Design the two-arm lever that turns a hobby servo's motion into push and pull on a link.

It fits a nylon shaft with a 25-tooth spline, at its foot 5.9 mm over the teeth and 5.4 mm at their roots. Toward the shaft's end the spline narrows by 0.5° a side. The shaft's end is the datum. The spline runs 4.2 mm down from there, and the top of the servo's case, 11.2 mm across, lies 4.4 mm down and must not be touched. A 3 mm screw with a head 5.7 mm across and 2.5 mm high goes into the shaft's end.

Links are 1.4 mm wire. The innermost hole should be at 8.5 mm or less, the outermost at 15 mm or more, on both arms. The servo stalls at 0.588 N m. There should be no play on the spline, yet owners must be able to pull the horn off. Needed: 100,000 a year.

No play, yet removable: the splined socket is 0.04 mm smaller than the shaft and pushes on tight. Acetal suits this, as it is springy and slides well on link wire, and the shape moulds in one shot.

The socket is 3.9 mm deep, which leaves 0.5 mm above the case. A 0.8 mm web rests on the shaft's end and takes the screw's clamp. A collar with a 5.9 mm bore surrounds the lower half of the screw's head.

Each arm has four 1.5 mm holes, from 7.5 to 16.5 mm at 3 mm pitch. At the outermost hole a stall pushes with 0.588 / 0.0165 = 36 N. The arms are 2.5 mm thick and taper toward a round tip of 2.5 mm radius. At the innermost hole they are 7.9 mm wide, and 36 N × 9 mm gives about 12 MPa there, low for acetal.

A round middle of 12 mm blends into the arms. The parting line runs under the arms, and the core forms hub and spline.

The part in build123d (millimetres):

```python
"""Horn, heights from the underside of its hub, which lies 3.9 below the shaft's end.

Only HORN_Z and SHAFT_TOP are heights above the servo's underside.
"""

from math import acos, cos, hypot, pi, radians, sin
from build123d import *

DRAFT = 0.5
EDGE_R = 0.2
INSIDE_R = 0.3
SPLINE_TEETH, SPLINE_D, SPLINE_ROOT_D = 25, 5.9, 5.4
SPLINE_GRIP = 0.04  # on the diameter: the horn pushes on tight
SHAFT_TOP = 43.8
SPLINE_CHAMFER = 0.5
HORN_Z = 39.9
HORN_H = 5.7
ARM_T = 2.5
HUB_D, LOBE_R, LOBE_BLEND = 8.4, 6.0, 4.0
ARM_ROOT_W, ARM_TIP_R, ARM_TIP_X = 10.2, 2.5, 17.1
HORN_HOLE, HORN_HOLE_FIRST, HORN_HOLE_PITCH, HORN_HOLES = 1.5, 7.5, 3.0, 4
GROOVE_D, GROOVE_DEPTH, COLLAR_H = 8.8, 1.2, 0.3
COLLAR_D, COLLAR_BORE = 7.5, 5.9  # a wall of 0.8, so that it fills
HORN_RIBS, HORN_RIB_W = 8, 0.5
HORN_WEB, HORN_SCREW_HOLE = 0.8, 3.2
HORN_SOCKET = SHAFT_TOP - HORN_Z


def level(z):
    return Plane.XY.offset(z)


def disc(z, d, x=0.0):
    with BuildSketch(level(z)) as plan:
        with Locations((x, 0)):
            Circle(d / 2)
    return plan.sketch


def section(points, x=0.0):
    """Half a section, as (radius, z), about an upright axis at x."""
    with BuildSketch(Plane.XZ) as half:
        with BuildLine():
            Polyline([(x + r, z) for r, z in points], close=True)
        make_face()
    return half.sketch


def polar(r, angle):
    return r * cos(angle), r * sin(angle)


def spline(z, grip=0.0, turn=0.0):
    step = 2 * pi / SPLINE_TEETH
    tooth = [(SPLINE_ROOT_D, -0.4), (SPLINE_D, -0.12), (SPLINE_D, 0.12), (SPLINE_ROOT_D, 0.4)]
    with BuildSketch(level(z)) as plan:
        Polygon([polar((d - grip) / 2, radians(turn) + (k + share) * step) for k in range(SPLINE_TEETH) for d, share in tooth], align=None)
    return plan.sketch


arm_z, floor_z = HORN_H - ARM_T, HORN_H - GROOVE_DEPTH
# The arm's edge runs from its root width at the axis to a tangent on its round tip
slant = hypot(ARM_TIP_X, ARM_ROOT_W / 2)
touch_x, touch_y = polar(ARM_TIP_R, acos(-ARM_TIP_X / slant) - acos(ARM_TIP_R / slant))
with BuildPart() as horn:
    with BuildSketch(level(arm_z)) as arms:
        with BuildLine():
            for side in (1, -1):
                upper, lower = (side * (ARM_TIP_X + touch_x), touch_y), (side * (ARM_TIP_X + touch_x), -touch_y)
                Line((0, ARM_ROOT_W / 2), upper)
                ThreePointArc(upper, (side * (ARM_TIP_X + ARM_TIP_R), 0), lower)
                Line(lower, (0, -ARM_ROOT_W / 2))
        make_face()
        Circle(LOBE_R)
        fillet(arms.vertices().filter_by_position(Axis.X, -LOBE_R, LOBE_R), LOBE_BLEND)
    extrude(amount=ARM_T)
    fillet(horn.faces().sort_by(Axis.Z)[-1].edges(), EDGE_R)
    extrude(disc(arm_z, HUB_D), -arm_z, taper=DRAFT)
    fillet(horn.edges(Select.LAST).filter_by(GeomType.CIRCLE), INSIDE_R)
    # Ribbed groove round the collar that guards the screw's head
    extrude(disc(floor_z, GROOVE_D), GROOVE_DEPTH, mode=Mode.SUBTRACT)
    with BuildSketch(level(floor_z)):
        with PolarLocations((GROOVE_D + COLLAR_D) / 4, HORN_RIBS):
            Rectangle(GROOVE_D - COLLAR_D, HORN_RIB_W)
    extrude(amount=GROOVE_DEPTH)
    extrude(disc(floor_z, COLLAR_D), GROOVE_DEPTH + COLLAR_H)
    extrude(disc(HORN_SOCKET + HORN_WEB, COLLAR_BORE), ARM_T, mode=Mode.SUBTRACT)
    fillet(horn.faces().sort_by(Axis.Z)[-1].edges(), 0.75 * EDGE_R)
    # Splined socket with a lead-in, and the holes
    extrude(spline(0, SPLINE_GRIP), HORN_SOCKET, taper=DRAFT, mode=Mode.SUBTRACT)
    revolve(section([(0, 0), (SPLINE_D / 2 + EDGE_R, 0), (SPLINE_ROOT_D / 2 - EDGE_R / 2, SPLINE_CHAMFER), (0, SPLINE_CHAMFER)]), Axis.Z, mode=Mode.SUBTRACT)
    Hole(HORN_SCREW_HOLE / 2)
    with Locations([(side * (HORN_HOLE_FIRST + k * HORN_HOLE_PITCH), 0) for side in (1, -1) for k in range(HORN_HOLES)]):
        Hole(HORN_HOLE / 2)

result = horn.part
```
